Two receiver aerials hang below a spray drone's body, each tied to one of these, with the tip at least 30 mm under the floor. The floor is 3 mm thick and has a 3.2 mm hole, countersunk on top for a flush M3 x 8 screw, 100 mm to each side of the centre and 62 mm behind it; a leg mount begins 8 mm behind the hole's centre, and battery packs pass 65 mm below the floor. Expect a 20 N knock at the tip and fertiliser spray; the yearly need is 800.

A plain round shape is enough: 6 mm across and 32 mm long, turned from black acetal rod, which needs no anodising against the fertiliser. It reaches past the 30 mm asked for and stays 33 mm above the packs. Its side clears the leg mount by 5 mm.

Aluminium would be the wrong material here. The live end of a 2.4 GHz aerial is about 31 mm long, so all of it would lie against metal, which detunes and shades it, and the drone could lose its radio link. Radio waves pass through acetal, and only the screw's 5 mm of steel lies beside the aerial's upper end. The leg mount is aluminium, though, and reaches lower than the post. So the aerial must be tied to the post's front, 8 + 3 = 11 mm from the mount, and the radio's range checked before the first flight.

The upper end has an M3 thread 8 mm deep. The flush screw passes the 3 mm floor and enters by 5 mm, so it tightens before it reaches the end of the thread.

A 20 N knock at the tip bends the root by 640 N mm. The tapped section, 6 mm outside and 3 mm inside, then sees 32 MPa, half of acetal's 65 MPa. The knock also levers on the post's rim, 2.7 mm from the screw's axis, and pulls the screw by 640 / 2.7 = 240 N; 5 mm of M3 thread in acetal holds over 1000 N. The screw is tightened to only 0.3 N m, which pulls it by about 300 / (0.2 x 3) = 500 N, so that even both pulls together, 740 N, don't strip the thread. Both ends have a 0.3 mm chamfer, so that no sharp edge cuts the aerial's tie.

CAD program (build123d, mm):

```python
"""Aerial post, of black acetal, as metal would detune the aerial. Z = 0 is its free tip; the tapped end, at the top, meets the floor."""

from build123d import *

PITCH = {2.5: 0.45, 3: 0.5, 4: 0.7, 5: 0.8}
EDGE = 0.3  # broken edges
THREAD_DEPTH = 8
POST_D = 6
POST_L = 32
UP = (Align.CENTER, Align.CENTER, Align.MIN)


def facing(point, way):
    """A place whose Z points that way."""
    return Location(Plane(point, z_dir=way))


def outline(plane, points, inset=0, radius=0):
    """A polygon on a plane, drawn in by inset and with round corners."""
    with BuildSketch(plane) as sketch:
        Polygon(*points, align=None)
        if inset:
            offset(amount=-inset, kind=Kind.INTERSECTION)
        if radius:
            fillet(sketch.vertices(), radius)
    return sketch.sketch


def turned(points, axis=Axis.Z):
    """The solid that a profile of (radius, length) points sweeps about X, Y or Z."""
    plane = Plane.YX if axis == Axis.X else Plane.XY if axis == Axis.Y else Plane.XZ
    with BuildPart() as part:
        revolve(outline(plane, points), axis)
    return part.part


def tapped(places, way, size, depth):
    """Blind tapped holes; the tap drill goes four pitches deeper than the thread."""
    r, core, end = size / 2, (size - PITCH[size]) / 2, depth + 4 * PITCH[size]
    tool = turned([(0, 0), (r, 0), (r, depth), (core, depth), (core, end), (0, end + 0.6 * core)])
    return [facing(place, way) * tool for place in places]


with BuildPart() as post:
    Cylinder(POST_D / 2, POST_L, align=UP)
    chamfer(post.edges().filter_by(GeomType.CIRCLE), EDGE)
    add(tapped([(0, 0, POST_L)], (0, 0, -1), 3, THREAD_DEPTH), mode=Mode.SUBTRACT)

result = post.part
```
